The cap closes one end of a 128 mm air cylinder and backs the springs that shut a valve. The same cap must fit both ends: 6,000 a year. Sizes are from the joint face and the bore axis, in mm.

- Body end: barrel Ø139; deck 117 wide at +81; foot 114 wide at -81; bore mouth Ø129.6, narrowing to Ø128 at 2.5 deep.
- Bolts M10 × 40 with 1.6 washers at (±48, +70) and (±46.5, -70), at least 20 in the thread.
- Two Ø7 galleries end at (±32, +66). One is plugged; the other brings air, which must reach the inside. Seen from outside, it is on the right at one end of the body and on the left at the other.
- Seal: 2.6 cord on Ø133, looping at R6.5 round each gallery.
- Six spring packs on a Ø78 circle, one at the top, seated 47 beyond the joint. Ends Ø37, bored Ø12.2 × 7 with a 0.8 chamfer at the mouth; coils Ø38. They droop until the cap guides them.
- The piston comes to 4.7 inside the joint.
- Load: 8 bar plus 440 N a pack, or 821 N a pack without pressure.
- Outdoors, -20 to +80 °C; depth at most 70.

Pressure acts on the seal circle and its two loops of about 165 mm²: 0.8 × (π/4 × 133² + 2 × 165) = 11.4 kN. With 2.6 kN of springs that is 3.5 kN a bolt. A deep cup with seats, notches and ribs at this volume suits pressure die casting in A380. Only the joint face with its groove, the rib tips and the bolt holes are machined; the outside is powder coated.

- The floor is 5.2 mm thick, which makes the cap 52.2 mm deep. Six 6 mm ribs stand between the packs and blend into the floor at R6. Their tips reach 3 mm into the bore, 0.5 mm past its lead-in, and centre the cap there with 0.15 mm of play, still 1.7 mm clear of the piston.
- A hollow middle boss and the tapering wall funnel each drooping pack onto a coned pin.
- The flange is 14.5 mm thick, which leaves 23.9 mm of bolt in the thread. Pockets 9 mm deep keep it from being a heavy lump; 7 mm webs tie the lower bolt bosses to the cup.
- The groove is 2 mm deep and squeezes the cord by 23 %.
- There are notches at both galleries, so the cap fits either end.

The model, in CadQuery:

```python
"""End cap."""

import math
import cadquery as cq

LENGTH = 334.4
BODY_L, BODY_H, BARREL_D = 230, 162, 139
DECK_W, FOOT_W = 117, 114
DECK_R, FOOT_R, CREASE_R = 4, 2.5, 4
AXIS_Z = BODY_H / 2
BORE = 128
GALLERY_Y = 32
GALLERY_Z = 147
BOLT_INSET, BOLT_Z = 10.5, 70  # cap bolts: from the flanks, and from the bore axis
CAP_BOLTS = [(way * (width / 2 - BOLT_INSET), z) for width, z in ((DECK_W, BOLT_Z), (FOOT_W, -BOLT_Z)) for way in (-1, 1)]
CAP_L = (LENGTH - BODY_L) / 2
CAP_END_D, CAP_RIM_R, CAP_CREASE = 131, 4, 12
CAP_FLOOR_D, CAP_FLOOR = 119.5, 5.2  # the spring chamber narrows from the bore to its floor
FLOOR_X = CAP_L - CAP_FLOOR
FLANGE_T, FLANGE_EDGE_R, FLANGE_DRAFT = 14.5, 1.5, 1.5
BOLT_HOLE, BOLT_BOSS = 11, 17
BOLT_TIE = 7  # webs of the flange's full depth tie the lower bolt bosses to the cup, as the gallery ears do the upper
CAP_RIB_T, CAP_RIB_IN, CAP_RIB_R = 6, 51, 6  # six ribs, blended into the floor, whose tips pilot the cap in the bore
PILOT_L, PILOT_PLAY = 3, 0.15
CAP_BOSS_D, CAP_BOSS_WALL, BOSS_LEAD = 37, 6.8, 1.2  # boss and wall funnel each spring pack onto its pin
NOTCH_W, NOTCH_DEEP = 7.2, 10  # from each gallery into the spring chamber
CAP_SEAL_D = 133
SEAL_EAR_R = 6.5
SEAL_BLEND_R = 5
CAP_GROOVE_W, CAP_GROOVE_DEEP, SEAL_LAND = 3.4, 2, 1.5
LIGHTENING_DEEP, LIGHTENING_RIM, LIGHTENING_R = 9, 2, 1.6  # cored pockets in the joint face
CORE_DRAFT, CAST_R, ROOT_FILLET, CORE_TIP_R = 2, 1.5, 0.8, 1
PACKS, PACK_CIRCLE = 6, 78
PIN_D, PIN_TIP_D, PIN_CORE, PIN_CORE_DRAFT = 12, 7, 5, 3.5  # cored pins with coned tips locate the packs
CAP_PIN = (2, 6.5)


def tan(degrees):
    return math.tan(math.radians(degrees))


def polar(radius, degrees):
    return radius * math.cos(math.radians(degrees)), radius * math.sin(math.radians(degrees))


PACK_PLACES = [polar(PACK_CIRCLE / 2, 90 + 360 / PACKS * k) for k in range(PACKS)]
GALLERY_AT = (GALLERY_Y, GALLERY_Z - AXIS_Z)
GALLERY_R, GALLERY_ANGLE = math.hypot(*GALLERY_AT), math.degrees(math.atan2(GALLERY_AT[1], GALLERY_AT[0]))


def turned(profile, y=0, z=0):
    """A solid of revolution from (radius, height) corners, standing on the floor of the cap."""
    plane = cq.Plane((FLOOR_X, y, z), (0, 1, 0), (0, 0, 1))
    return cq.Workplane(plane).polyline(profile).close().revolve(360, (0, 0, 0), (0, 1, 0))


def seal_line(grow=0.0):
    """The outline of the cap seal's centre line, grown: a ring with an ear round each gallery."""
    ring, ear = CAP_SEAL_D / 2 + grow, SEAL_EAR_R + grow
    # The centres of the blends between ring and ears
    out, aside = CAP_SEAL_D / 2 + SEAL_BLEND_R, SEAL_EAR_R + SEAL_BLEND_R
    reach, lean = math.sqrt(out**2 - aside**2), math.degrees(math.asin(aside / out))

    def beside(angle, along, across):
        (x, y), (dx, dy) = polar(along, angle), polar(across, angle + 90)
        return x + dx, y + dy

    right, left = GALLERY_ANGLE, 180 - GALLERY_ANGLE
    line = cq.Workplane("XY").moveTo(*beside(right, reach, -ear))
    for angle, following in ((right, left), (left, right)):
        line = (
            line.lineTo(*beside(angle, GALLERY_R, -ear))
            .tangentArcPoint(beside(angle, GALLERY_R, ear), relative=False)
            .lineTo(*beside(angle, reach, ear))
            .tangentArcPoint(polar(ring, angle + lean), relative=False)
            .tangentArcPoint(polar(ring, following - lean), relative=False)
            .tangentArcPoint(beside(following, reach, -ear), relative=False)
        )
    return line.close().val()


def cup_radius(x):
    """The cup carries the barrel on beside the flange, and tapers from a crease there."""
    crease = BARREL_D / 2 - min(x, CAP_CREASE) * tan(FLANGE_DRAFT)
    return crease - (crease - CAP_END_D / 2) * max(x - CAP_CREASE, 0) / (CAP_L - CAP_CREASE)


def cap_skin():
    """The outside of the cap as one solid."""
    extra = 2 * CREASE_R  # the blend runs out past the joint face
    grow = extra * tan(FLANGE_DRAFT)
    skin = cq.Workplane("YZ")
    for width, radius, way in ((DECK_W, DECK_R, 1), (FOOT_W, FOOT_R, -1)):  # the flange follows deck and foot
        outline = cq.Sketch().rect(width + 2 * grow, AXIS_Z * 0.8 + 2 * grow).vertices().fillet(radius + grow)
        skin = skin.union(
            cq.Workplane("YZ", origin=(-extra, 0, way * AXIS_Z * 0.6))
            .placeSketch(outline)
            .extrude(FLANGE_T + extra, taper=FLANGE_DRAFT)
            .edges(">X")
            .fillet(FLANGE_EDGE_R)
        )
    cup = (
        cq.Workplane("XY")
        .polyline([(-extra, 0), (CAP_L, 0), *[(x, cup_radius(x)) for x in (CAP_L, CAP_CREASE, -extra)]])
        .close()
        .revolve(360, (0, 0, 0), (1, 0, 0))
        .edges(">X")
        .fillet(CAP_RIM_R)
    )

    def on_cup(edge):
        p = edge.positionAt(0.5)
        return 1 - extra < p.x < FLANGE_T + 1 and abs(p.z) > 1 and abs(math.hypot(p.y, p.z) - cup_radius(p.x)) < 0.01

    skin = skin.union(cup).edges().filter(on_cup).fillet(CREASE_R)
    return skin.cut(cq.Workplane("YZ").rect(2 * BODY_H, 2 * BODY_H).extrude(-2 * extra))


def seat_pins(seat, height):
    """Six pins that locate the spring packs."""
    profile = [(PIN_CORE / 2 - height * tan(PIN_CORE_DRAFT), 0), (PIN_D / 2, 0), (PIN_D / 2 - seat * tan(CORE_DRAFT), seat), (PIN_TIP_D / 2, height), (PIN_CORE / 2, height)]
    pins = cq.Workplane("YZ")
    for y, z in PACK_PLACES:
        pins = pins.union(turned(profile, y, z))
    return pins


def hollow_boss(d, wall, height):
    """A cored boss, drafted inside and outside, with a lead-in for the spring packs."""
    top = d / 2 - height * tan(CORE_DRAFT)
    return turned([(d / 2 - wall, 0), (d / 2, 0), (top + 2 * BOSS_LEAD * tan(CORE_DRAFT), height - 2 * BOSS_LEAD), (top - BOSS_LEAD, height), (d - wall - top, height)])


def flange_pockets(inset=0.0):
    """Areas of the cores that keep the cap's flange as thin as its walls, drawn in by inset."""
    top, under_bolt, land = AXIS_Z - LIGHTENING_RIM, BOLT_Z - BOLT_BOSS / 2, CAP_GROOVE_W / 2 + SEAL_LAND
    pockets = cq.Sketch()
    for width, way in ((DECK_W, 1), (FOOT_W, -1)):
        pockets.push([(0, way * (top - inset + under_bolt - 1) / 2)])
        pockets.rect(width - 2 * BOLT_INSET - BOLT_BOSS - 2 * inset, top - inset - under_bolt + 1)
        tip = math.sqrt((CAP_SEAL_D / 2 + land) ** 2 - (width / 2 - LIGHTENING_RIM - 2 * LIGHTENING_R) ** 2)
        pockets.push([(0, way * (under_bolt + tip) / 2)])
        pockets.rect(width - 2 * LIGHTENING_RIM - 2 * inset, under_bolt - tip - 2 * inset)
    seal = seal_line(land + inset)
    pockets.reset().face(seal, mode="s")
    for y, z in [(y, z) for y, z in CAP_BOLTS if z < 0]:
        angle = math.degrees(math.atan2(z, y))
        pockets.push([polar(math.hypot(y, z) - BOLT_BOSS / 2, angle)])
        pockets.rect(BOLT_BOSS, BOLT_TIE + 2 * inset, angle, mode="s")
    smooth = seal.Vertices()  # the seal line's own arcs already run on smoothly
    return [
        area.fillet2D(LIGHTENING_R - inset, [v for v in area.Vertices() if all(v.distance(s) > 0.001 for s in smooth)])
        for area in pockets.reset().clean()
    ]


def pocket_cores():
    """The drafted cores of the flange pockets, with rounded tips."""

    def bearing(face):
        return math.atan2(face.Center().y, face.Center().x)

    mouths = sorted(flange_pockets(), key=bearing)
    tips = sorted(flange_pockets(LIGHTENING_DEEP * tan(1.5 * CORE_DRAFT)), key=bearing)
    joint = cq.Workplane("YZ").plane.location
    cores = []
    for mouth, tip in zip(mouths, tips):
        end = tip.outerWire().translate(cq.Vector(0, 0, LIGHTENING_DEEP))
        core = cq.Solid.makeLoft([mouth.outerWire(), end], True).moved(joint)
        cores.append(cq.Workplane(obj=core).faces(">X").edges().fillet(CORE_TIP_R))
    return cores


def cap_ribs(rib_h):
    """Six ribs on a slice of the floor, trimmed to the chamber and to the pilot."""
    pilot = BORE / 2 - PILOT_PLAY
    outline = cq.Sketch().rect(BORE / 4, CAP_RIB_T).vertices().fillet(CAP_RIB_T / 2 - 0.2)
    rib = (
        cq.Workplane(cq.Plane((FLOOR_X, CAP_RIB_IN + BORE / 8, 0), (0, 1, 0), (-1, 0, 0)))
        .placeSketch(outline)
        .extrude(rib_h, taper=CORE_DRAFT)
    )
    ribs = turned([(0, -CAST_R), (BORE, -CAST_R), (BORE, 0), (0, 0)])  # a slice of the floor takes the blends
    for k in range(PACKS):
        ribs = ribs.union(rib.rotate((0, 0, 0), (1, 0, 0), 360 / PACKS * k))
    ribs = ribs.edges().filter(lambda e: abs(e.Center().x - FLOOR_X) < 0.01 and e.Length() < BORE).fillet(CAP_RIB_R)
    return ribs.intersect(
        turned([(0, -CAST_R), (CAP_FLOOR_D / 2 + CAST_R, -CAST_R), (BORE / 2 + CAST_R, FLOOR_X),
                (pilot, FLOOR_X), (pilot, rib_h), (0, rib_h)])
    )


def cap_casting():
    """The cap as it leaves the die."""
    rib_h = FLOOR_X + PILOT_L
    # Spring chamber, with a boss in the middle
    cap = (
        cap_skin()
        .cut(turned([(0, 0), (CAP_FLOOR_D / 2, 0), (BORE / 2, FLOOR_X), (0, FLOOR_X)]))
        .union(hollow_boss(CAP_BOSS_D, CAP_BOSS_WALL, rib_h))
        .union(seat_pins(*CAP_PIN))
    )
    # Round the inside corners where the pins, the boss and the wall stand on the floor
    cap = cap.edges().filter(lambda e: abs(e.Center().x - FLOOR_X) < 0.01).fillet(ROOT_FILLET)
    # Ribs between the packs
    cap = cap.union(cap_ribs(rib_h))
    # Air notches
    for angle in (GALLERY_ANGLE, 180 - GALLERY_ANGLE):
        cap = cap.cut(
            cq.Workplane("YZ", origin=(-PILOT_L, *polar((GALLERY_R + BORE / 2) / 2, angle)))
            .placeSketch(cq.Sketch().slot(GALLERY_R - BORE / 2, NOTCH_W, angle))
            .extrude(NOTCH_DEEP + PILOT_L, taper=1.5 * CORE_DRAFT)
        )
    # Pockets in the flange
    for core in pocket_cores():
        cap = cap.cut(core)
    return cap


groove = (
    cq.Workplane("YZ")
    .placeSketch(cq.Sketch().face(seal_line(CAP_GROOVE_W / 2)).face(seal_line(-CAP_GROOVE_W / 2), mode="s"))
    .extrude(CAP_GROOVE_DEEP)
)
bolt_holes = cq.Workplane("YZ").pushPoints(CAP_BOLTS).circle(BOLT_HOLE / 2).extrude(FLANGE_T)

result = cap_casting().cut(groove).cut(bolt_holes)
```
